- Makes the foot of a spacecraft's drum, so that the drum can be unscrewed from the equipment deck. One craft, one piece.
- Datum: the deck's upper face and the craft's axis.
- Above: the drum's wall, 625 mm outside radius and 4.76 mm thick, in aluminium. It ends 9.5 mm above the deck and is joined permanently.
- Below: 16 M5 screws on a 602 mm radius, evenly spaced, the first at 11.25 degrees. They come up through the deck and stand 6.5 mm above it.
- Room: strut feet inside reach 584 mm radius; rollers outside come in to 627 mm.
- Load: about 120 kg stands on the drum; at 10 g it pulls or presses with 12 kN.

The neighbours leave a track 43 mm wide, and the ring uses 37 of it: from 588 mm radius, 4 mm clear of the strut feet, to 625 mm, flush with the drum's wall and 2 mm clear of the rollers. The wall stands on the ring's upper face, where a weld can run along it.

It is laser-cut from 9.53 mm 6061-T6 plate, which fills the height under the wall. The threads go right through, so the screws' 6.5 mm can't bottom. Shared by 16 screws, 12 kN is 0.75 kN each. The wall's middle pulls 20.6 mm outside the screws, though, and the ring pries on its inner edge, 14 mm inside them. That raises a screw's load to as much as 0.75 x 34.6 / 14 = 1.85 kN, or 130 MPa in an M5 thread's section; a stainless A2-70 screw yields at 450 MPa.

Welding a thin wall to a ring of this size pulls it about. The holes are therefore drilled and tapped in a jig afterwards, so that they still meet the deck's.

The model, in CadQuery:

```python
"""Drum flange."""

import cadquery as cq

PLATE = 9.53
DRUM_R = 625
DRUM_FLANGE_R = 588
DRUM_SCREW_R = 602
DRUM_SCREWS = 16


def make_drum_flange():
    return (
        cq.Workplane("XY")
        .circle(DRUM_R)
        .circle(DRUM_FLANGE_R)
        .extrude(PLATE)
        .faces(">Z")
        .workplane(origin=(0, 0, PLATE))
        .polarArray(DRUM_SCREW_R, 180 / DRUM_SCREWS, 360, DRUM_SCREWS)
        .hole(5)
    )


result = make_drum_flange()
```
